We need the front end of a 63 mm air cylinder. It closes the barrel, seals and guides the piston rod, guides two side rods and feeds air. Datum: centre of the outer face, z inwards, +Y the port side.

- Barrel: 79 mm square, end at z = 14, bore 63 with a 1 mm lead-in, M5 threads at (±17.5, ±33.5).
- Piston rod 16 mm, on the axis. Guide rods 10 mm, at (−28.25, 28.25) and (28.25, −28.25). M8 bracket bolts at the other two corners of that square.
- Bracket ring: 45 × 39, 1.5 high.
- Rubber stop ring: 42 × 25, 4 thick, foot 46 × 1, crown at z = 18. In a blow of 11 kN the piston's 58 mm flange reaches z = 16.6.
- Port G1/8; 10 bar; 0 to 80 °C.
- Switch leads pass at ±16 on both X sides and ±8 underneath.

Yearly need: 2,000.

Most of the work is seats that must share one axis, so I mill the cap from 6061-T6 flat bar and cut spigot, bush seat and seal groove in one chucking.

The spigot is 62.95 mm and 3.5 long. Its groove of 60.7 mm squeezes a 1.5 mm O-ring by 23 %, centred 1.5 mm from the joint, past the lead-in. A dish 1 mm deep admits the piston's flange.

From outside, the rod meets a 1.5 mm wall, a closed groove for a 22 mm seal, then an 18 mm seat for a bush 10 long. A boss of 22 mm carries that bush inside the stop ring. The guide rods get seats of 12 mm, 12.5 deep.

The stop ring's seat is 45 mm, undercut to 46 for its foot. Air comes down a 5 mm drilling 26.5 mm from the axis, outside the ring. Four M5 screws in counterbores hold about 5 kN each, 20 kN against the 11 kN blow.

The part in FreeCAD (millimetres):

```python
"""Front cap."""

import math
import FreeCAD as App
import Part
from FreeCAD import Vector

BORE = 63  # H8, honed
SIDE = 79.6
CORNER_R = 10
EDGE_BREAK = 0.3
SLOT_W = 5.6
SLOT_DEPTH = 6.5
SLOT_FLOOR_R = 2.2  # the cutter's corner: so short a slice is milled, not extruded
SLOT_LIP_R = 0.6
SIDE_SLOT_AT = 16
UNDER_SLOT_AT = 8
CHANNEL_DEPTH = 5.8
CHANNEL_FLOOR_W = 10.4
CHANNEL_FLANK = 30  # degrees from square
CHANNEL_FLOOR_R = 2.2  # cutter's corner
CHANNEL_LIP_R = 1.5
MOUNT_SQUARE = 56.5  # ISO 21287, bore 63; the guide rods take two of its corners
MOUNT_THREAD = 8  # M8, ISO 21287
SCREW_SPAN_X, SCREW_SPAN_Y = 35, 67
LEAD_IN = 0.5
CAP_T = 14
CAP_SCREW_HOLE, CAP_SCREW_SINK_D = 5.5, 9.5
CAP_SCREW_SINK = 6
SPIGOT_D, SPIGOT_L = 62.95, 3.5  # centres the cap in the bore
DISH_D, DISH_L = 58.6, 1  # in the spigot's face; the piston's flange dips into it when the bumper gives
CAP_TOP = CAP_T + SPIGOT_L
CAP_FLOOR = CAP_TOP - DISH_L
CAP_GROOVE_D, CAP_GROOVE_W = 60.7, 2  # squeezes the cord by 23 %
CAP_GROOVE_AT = 0.5  # from the joint face, so that the ring's crown lies past the bore's lead-in
PORT_D = 9.728
PORT_AT = CAP_T / 2
PORT_MOUTH_D = 10.2
PORT_THREAD_L, PORT_DRILL, PORT_DRILL_L = 8, 8.8, 15
AIRWAY_D, AIRWAY_AT, AIRWAY_L = 5, 26.5, 9.5  # from the dish into the port
DRILL_POINT = 140
CENTRING_OD, CENTRING_ID = 45, 39  # groove for a centring ring
CENTRING_DEPTH = 2
WIPER_HOLE_D = 18
WIPER_WALL = 1.5
ROD_SEAL_OD = 22
ROD_SEAL_GROOVE_W = 4.2
ROD_HOLE_D = 16.6
ROD_BUSH_OD, ROD_BUSH_L = 18, 10  # ISO 3547 bush
GUIDE_BUSH_OD = 12  # ISO 3547 bush
GUIDE_SEAT_L = 12.5
GUIDE_HOLE_D = 10.5
BUSH_BOSS_D = 22
BUMPER_SEAT_D, BUMPER_SEAT_L = 45, 2.5  # leaves the ring room to bulge, and stiffens it once that is filled
BUMPER_BEAD, BUMPER_BEAD_T = 0.5, 1
BUMPER_FOOT_D = BUMPER_SEAT_D + 2 * BUMPER_BEAD
BUMPER_BACK = CAP_FLOOR - BUMPER_SEAT_L


def corners(across, high=None):
    return [(sx * across / 2, sy * (high or across) / 2) for sx, sy in ((1, 1), (-1, 1), (-1, -1), (1, -1))]


CAP_SCREWS = corners(SCREW_SPAN_X, SCREW_SPAN_Y)
MOUNTS = corners(MOUNT_SQUARE)
FRONT_MOUNTS, GUIDES = MOUNTS[0::2], MOUNTS[1::2]


def tan(degrees):
    return math.tan(math.radians(degrees))


def corner_r(side):
    return CORNER_R - (SIDE - side) / 2


def slot_points(at, face):
    """Corners of a slot in the face at +X, as (x, y, radius)."""
    floor, low, high = face - SLOT_DEPTH, at - SLOT_W / 2, at + SLOT_W / 2
    return [(face, low, SLOT_LIP_R), (floor, low, SLOT_FLOOR_R), (floor, high, SLOT_FLOOR_R), (face, high, SLOT_LIP_R)]


def channel_points(floor, face):
    """Corners of the channel in the face at +X, as (x, y, radius)."""
    mouth = CHANNEL_FLOOR_W / 2 + (face - floor) * tan(CHANNEL_FLANK)
    return [(face, -mouth, CHANNEL_LIP_R), (floor, -CHANNEL_FLOOR_W / 2, CHANNEL_FLOOR_R),
            (floor, CHANNEL_FLOOR_W / 2, CHANNEL_FLOOR_R), (face, mouth, CHANNEL_LIP_R)]


def rounded_face(points):
    """A face through (point, radius) corners, each of them rounded."""
    arcs = []
    for i, (p, r) in enumerate(points):
        back = (points[i - 1][0] - p).normalize()
        ahead = (points[(i + 1) % len(points)][0] - p).normalize()
        half = back.getAngle(ahead) / 2
        reach = r / math.tan(half)
        middle = p + (back + ahead).normalize() * (r / math.sin(half) - r)
        arcs.append((p + back * reach, middle, p + ahead * reach))
    edges = []
    for i, (start, middle, end) in enumerate(arcs):
        edges.append(Part.LineSegment(arcs[i - 1][2], start).toShape())
        edges.append(Part.Arc(start, middle, end).toShape())
    return Part.Face(Part.Wire(edges))


def block_outline(side):
    """Outline of the cap: six sensor slots and two channels."""
    face, floor = side / 2, side / 2 - CHANNEL_DEPTH
    flank = slot_points(-SIDE_SLOT_AT, face) + channel_points(floor, face) + slot_points(SIDE_SLOT_AT, face)
    under = slot_points(-UNDER_SLOT_AT, face) + slot_points(UNDER_SLOT_AT, face)
    points = []
    for way, cuts in ((0, flank), (90, []), (180, flank), (270, under)):
        turn = App.Rotation(Vector(0, 0, 1), way)
        for x, y, r in cuts + [(face, face, corner_r(side))]:
            points.append((turn.multVec(Vector(x, y, 0)), r))
    return rounded_face(points)


def cylinders(d, length, z=0, places=((0, 0),)):
    """Upright cylinders that start at z."""
    return [Part.makeCylinder(d / 2, length, Vector(x, y, z)) for x, y in places]


def ring(outer_d, inner_d, length, z=0):
    return Part.makeCylinder(outer_d / 2, length, Vector(0, 0, z)).cut(Part.makeCylinder(inner_d / 2, length, Vector(0, 0, z)))


def mouths(part, z, *diameters):
    """The round edges of these diameters on the face at z."""
    return [e for e in part.Edges if isinstance(e.Curve, Part.Circle) and abs(e.Curve.Center.z - z) < 0.01
            and any(abs(2 * e.Curve.Radius - d) < 0.01 for d in diameters)]


def blind_thread(d, thread_l, core, core_l, lead=EDGE_BREAK):
    """The room of a blind tapped hole along -Z, with its chamfer and the core drill's point."""
    point = core / 2 / tan(DRILL_POINT / 2)
    top, down = Vector(0, 0, 0), Vector(0, 0, -1)
    room = Part.makeCylinder(d / 2, thread_l, top, down).multiFuse([
        Part.makeCone(d / 2 + lead, d / 2, lead, top, down),
        Part.makeCylinder(core / 2, core_l, top, down),
        Part.makeCone(core / 2, 0, point, Vector(0, 0, -core_l), down),
    ])
    return room.removeSplitter()


def cap_blank():
    """The cap before the cuts for rods and bracket: outline, spigot with its O-ring groove, dish, bumper seat, screw holes, port and airway. The outer face is z = 0."""
    cap = block_outline(SIDE).extrude(Vector(0, 0, CAP_T))
    cap = cap.makeChamfer(EDGE_BREAK, [e for e in cap.Edges if e.BoundBox.ZMax < 0.01])
    cap = cap.fuse(Part.makeCylinder(SPIGOT_D / 2, SPIGOT_L, Vector(0, 0, CAP_T))).removeSplitter()
    cap = cap.makeChamfer(EDGE_BREAK, mouths(cap, CAP_TOP, SPIGOT_D))
    cap = cap.cut(ring(BORE, CAP_GROOVE_D, CAP_GROOVE_W, CAP_T + CAP_GROOVE_AT))
    cap = cap.cut(Part.makeCylinder(DISH_D / 2, DISH_L, Vector(0, 0, CAP_FLOOR)))
    cap = cap.cut(ring(BUMPER_SEAT_D, BUSH_BOSS_D, BUMPER_SEAT_L, BUMPER_BACK))
    cap = cap.cut(ring(BUMPER_FOOT_D, BUSH_BOSS_D, BUMPER_BEAD_T, BUMPER_BACK)).removeSplitter()
    cap = cap.makeChamfer(EDGE_BREAK, mouths(cap, CAP_FLOOR, BUMPER_SEAT_D))
    cap = cap.cut(cylinders(CAP_SCREW_HOLE, CAP_TOP, 0, CAP_SCREWS))
    cap = cap.cut(cylinders(CAP_SCREW_SINK_D, CAP_SCREW_SINK, 0, CAP_SCREWS))
    port = blind_thread(PORT_D, PORT_THREAD_L, PORT_DRILL, PORT_DRILL_L, (PORT_MOUTH_D - PORT_D) / 2)
    port.Placement = App.Placement(Vector(0, SIDE / 2, PORT_AT), App.Rotation(Vector(1, 0, 0), -90))
    cap = cap.cut(port)
    cap = cap.cut(cylinders(AIRWAY_D, AIRWAY_L, CAP_FLOOR - AIRWAY_L, [(0, AIRWAY_AT)]))
    return cap.removeSplitter()


cap = cap_blank()
cap = cap.cut(ring(CENTRING_OD, CENTRING_ID, CENTRING_DEPTH))
cap = cap.cut(cylinders(ROD_HOLE_D, CAP_TOP))
cap = cap.cut(cylinders(WIPER_HOLE_D, WIPER_WALL))
cap = cap.cut(cylinders(ROD_SEAL_OD, ROD_SEAL_GROOVE_W, WIPER_WALL))
cap = cap.cut(cylinders(ROD_BUSH_OD, ROD_BUSH_L, CAP_FLOOR - ROD_BUSH_L))
cap = cap.cut(cylinders(GUIDE_HOLE_D, CAP_TOP, 0, GUIDES))
cap = cap.cut(cylinders(GUIDE_BUSH_OD, GUIDE_SEAT_L, 0, GUIDES))
cap = cap.cut(cylinders(MOUNT_THREAD, CAP_TOP, 0, FRONT_MOUNTS)).removeSplitter()
cap = cap.makeChamfer(EDGE_BREAK, mouths(cap, 0, WIPER_HOLE_D, MOUNT_THREAD))
cap = cap.makeChamfer(LEAD_IN, mouths(cap, 0, GUIDE_BUSH_OD) + mouths(cap, CAP_FLOOR, ROD_BUSH_OD))

result = cap
Part.show(result)
```
